The right side cover of a litter box hides electronics, holds the keys and power inlet, and is one of two places to lift 18 kg, most of which sits below the dome's centre. From that centre, as (rearward, up): frame posts with holes for 3.5 mm screws, driven from inside, end 228.5 out at (-112, -155), (112, -155), (165, 6) and (133, 97); the neighbouring skins end 225.5 out, and the outer form is a 300 radius with an arc of 480 below centre. Four keys, about 11 across, stand at -8 from 59 to 119 down, on a strip from 273.1 to 274.5 out with 2.9 mm screws at 69 and 109 down; a beeper is behind (4, -146); near (118, -68) go an M12 supply socket, 11 across its flats, and a rocker for a 20 mm hole in a 2 mm panel. We build 30,000 a year.

Everything this cover carries faces sideways, so it is moulded in ABS with the mould opening that way and no slides. The wall is 3.5 mm, and the edge starts 226 out, 0.5 from its neighbours.

Four posts inside meet the frame's at 228.5, so no screw shows.

The grip is a pocket 90 x 26 and about 26 deep at its middle, 118 above centre, so the load hangs below the hands. The dome curves in above it, which leaves the roof that the fingers lift by about 20 deep. Each side lifts 18 x 9.81/2 = 88 N, or 22 N a post on average. The grip is 70 mm ahead of the posts' middle, so the front post takes more: 22 + 88 x 70 x 187/94,600 = 34 N, where 187 mm is how far it stands ahead of that middle and 94,600 mm² the sum of all four posts' squared distances from it. Its walls are about 3 mm and closed, which keeps fingers off the electronics.

Socket and rocker share an upright pocket, 62 x 30, with its floor 256 out, some 15 mm below the surface. The floor is 2 mm for the rocker's clips. The socket's hole has flats 11.2 apart, so it can't turn.

Key holes are 11.7 to 12.1 at the surface, about 0.5 mm clear all round. Nine holes of about 2.8 mm let the beeper out.

The model, in CadQuery:

```python
"""Right cheek. The origin is the dome's centre; X points rearward, Y up and Z out."""

import math
import cadquery as cq

FAR = 400  # beyond every piece
DRAFT = 0.6
WALL = 3.5  # the cover's skin
INNER_WALL = 3  # frames
DOME_R = 300
BELLY_R = 480  # the outline's radius below the equator
SEAM_X = 225.5
SEAM_GAP = 0.5
GRIP_AT, GRIP_SIZE, GRIP_FLOOR = (5, 118), (90, 26), 250
KEY_Y, KEY_TOP, KEY_PITCH, KEY_COUNT, KEY_D = -8, -59, 20, 4, 11
INLET_AT, INLET_SIZE, INLET_X, INLET_PITCH = (118, -68), (62, 30), 256, 32  # the supply socket and the rocker share a pocket
PILOT = {2.2: 1.75, 2.9: 2.3, 3.5: 2.75}
BOSS = {2.2: 4.6, 2.9: 6, 3.5: 7.2}
CUP_SEAT = 225.5
KEY_STRIP_X = 273.1
SOCKET_AT, ROCKER_AT = ((INLET_AT[0], INLET_AT[1] + s * INLET_PITCH / 2) for s in (-1, 1))
ROCKER_HOLE, PANEL_THIN = 20, 2
BEEPER_AT = (4, -146)
FLOOR_Z = -282


def sin(a):
    return math.sin(math.radians(a))


def cos(a):
    return math.cos(math.radians(a))


def tan(a):
    return math.tan(math.radians(a))


def polar(r, angle):
    """How far rearward and up a point lies from the dome's centre; the angle starts straight down and grows rearward."""
    return r * sin(angle), -r * cos(angle)


CHEEK_SCREWS_AT = [(-112, -155), (112, -155), polar(165, 92), polar(165, 126)]
KEYS_AT = [(KEY_Y, KEY_TOP - k * KEY_PITCH) for k in range(KEY_COUNT)]
KEY_MID = KEY_TOP - (KEY_COUNT - 1) * KEY_PITCH / 2
KEY_SCREWS_AT = [(KEY_Y, KEY_MID + s * KEY_PITCH) for s in (1, -1)]


def cones(places, root, tip, d, draft=DRAFT):
    """Round posts, d across at their tips."""
    high = abs(tip - root)
    post = cq.Solid.makeCone(d / 2 + high * tan(draft), d / 2, high, cq.Vector(0, 0, root), cq.Vector(0, 0, tip - root))
    return cq.Workplane("XY").pushPoints(places).eachpoint(lambda loc: post.moved(loc))


def pilots(places, mouth, floor, size):
    """Drafted holes for screws that cut their own thread."""
    return cones(places, mouth, floor, PILOT[size] - 2 * (abs(floor - mouth) - 5) * tan(DRAFT))


def pocket(place, floor, length, width, high, angle=0):
    """A slot that widens outward from its floor."""
    return cq.Workplane("XY", origin=(*place, floor)).slot2D(length, width, angle).extrude(high, taper=-2)


def egg(inset=0.0):
    """The outer form: a half sphere on a fuller belly."""
    r, belly, foot = DOME_R - inset, BELLY_R - inset, FLOOR_Z
    low = [(-(DOME_R - BELLY_R + math.sqrt(belly**2 - y**2)), y) for y in (foot / 2, foot)]
    return (
        cq.Workplane("ZY")
        .moveTo(0, r)
        .threePointArc((-r * cos(45), r * sin(45)), (-r, 0))
        .threePointArc(*low)
        .lineTo(0, foot)
        .close()
        .revolve(360, (0, 0, 0), (0, 1, 0))
    )


def egg_side(inset, z0):
    """The part of the egg that lies outside z0."""
    return egg(inset).intersect(
        cq.Workplane("XY", origin=(0, 0, z0)).box(2 * FAR, 2 * FAR, FAR, centered=(True, True, False))
    )


def cheek_body():
    """A cheek on the right side's plane."""
    cavity = (
        egg_side(WALL, SEAM_X - 5)
        .cut(pocket(GRIP_AT, GRIP_FLOOR - 3, GRIP_SIZE[0] + 4, GRIP_SIZE[1] + 4, 50))
        .cut(cones(CHEEK_SCREWS_AT, DOME_R, CUP_SEAT + INNER_WALL, BOSS[3.5] - 0.4))
    )
    return (
        egg_side(0, SEAM_X + SEAM_GAP)
        .cut(cavity)
        .cut(pocket(GRIP_AT, GRIP_FLOOR, GRIP_SIZE[0] - 2, GRIP_SIZE[1] - 2, 50))  # carrying grip
        .cut(pilots(CHEEK_SCREWS_AT, CUP_SEAT + INNER_WALL, CUP_SEAT + 21.5, 3.5))
    )


long, wide = INLET_SIZE
inner = (
    pocket(INLET_AT, INLET_X - PANEL_THIN, long + 5, wide + 5, 40, 90)
    .union(cones(KEY_SCREWS_AT, DOME_R, KEY_STRIP_X + 1.4, BOSS[2.9]))
    .intersect(egg(WALL / 2))
)
cheek = cheek_body().union(inner).cut(pocket(INLET_AT, INLET_X, long, wide, 40, 90))

# DC barrel socket, M12 with two flats
socket = (
    cq.Workplane("XY", origin=(*SOCKET_AT, INLET_X))
    .circle(6.1)
    .extrude(-PANEL_THIN)
    .intersect(cq.Workplane("XY", origin=(*SOCKET_AT, INLET_X)).rect(14, 11.2).extrude(-PANEL_THIN))
)
# round rocker switch
rocker = cq.Workplane("XY", origin=(*ROCKER_AT, INLET_X)).circle(ROCKER_HOLE / 2).extrude(-PANEL_THIN)
cheek = cheek.cut(socket).cut(rocker)

cheek = cheek.cut(cones(KEYS_AT, KEY_STRIP_X, DOME_R + 1, KEY_D + 0.5, 1))
beeper_holes_at = [(BEEPER_AT[0] + y, BEEPER_AT[1] + z) for y in (-5, 0, 5) for z in (-5, 0, 5)]
cheek = cheek.cut(cones(beeper_holes_at, 265, 282, 2.6, 1))  # for the beeper
for y, z in KEY_SCREWS_AT:
    cheek = cheek.cut(pilots([(y, z)], KEY_STRIP_X, DOME_R - BELLY_R + math.sqrt((BELLY_R - WALL) ** 2 - z**2), 2.9))

result = cheek
```
